Above the two folding blades of a drone propeller lies a cover that holds the upper ends of their pivot pins, so that each pin is supported on both sides of its blade. From the shaft's axis, the pins are 6 mm thick and stand 36 mm out, opposite each other; the hub below is a 38 mm round boss with 20 mm wide arms and four M4 screws on a 26 mm circle, at 45 degrees to the arms, and the cover lies flat on the boss. The pins are shoulder screws put in from above, and their heads rest on the cover. Each blade pulls its pin outward with 2.5 kN, shared with the hub's arm, and spray wets everything. Yearly need: 12,000.

The piece is flat and needed in thousands, so a compound die pierces and blanks it in one stroke from 5052-H32 sheet, which resists corrosion. It is anodised afterwards.

Its outline follows the hub: a 38 mm disc with two arms 20 mm wide, blended by 8 mm radii.

The sheet is 2.28 mm thick. With half the pull, the section beside a pin has 1,250 / ((20 - 6.2) x 2.28) = 40 MPa. If the plate had to take all of it, that would be 80 MPa, still well below yield.

Pin holes are 6.2 mm, so that the pins still pass down through the plate into the hub when the holes are slightly out of line. The screw holes are 4.5 mm, and there is a 10 mm hole in the middle.

CAD program (build123d, mm):

```python
"""Hub plate."""

from build123d import *

CLEAR = {3: 3.4, 4: 4.5}  # clearance holes, ISO 273 medium
PIVOT_D = 6
HUB_D = 38
HUB_W = 20
HUB_PCD = 26
BLADE_PIVOT = 36
HUB_PLATE_T = 2.28


def heading(bearing, rise=0):
    """A unit vector: bearing from +x about z, rise above the level."""
    return Vector(1, 0, 0).rotate(Axis.Y, -rise).rotate(Axis.Z, bearing)


HUB_SCREWS = [tuple(heading(45 + 90 * k) * HUB_PCD / 2)[:2] for k in range(4)]


def hub_outline():
    with BuildSketch() as outline:
        SlotCenterToCenter(2 * BLADE_PIVOT, HUB_W)
        Circle(HUB_D / 2)
        fillet(outline.vertices().filter_by(lambda v: abs(v.X) < HUB_D / 2), 8)
    return outline.sketch


with BuildPart() as plate:
    extrude(hub_outline(), HUB_PLATE_T)
    Hole(5)
    with Locations(*HUB_SCREWS):
        Hole(CLEAR[4] / 2)
    with Locations((BLADE_PIVOT, 0), (-BLADE_PIVOT, 0)):
        Hole((PIVOT_D + 0.2) / 2)

result = plate.part
```
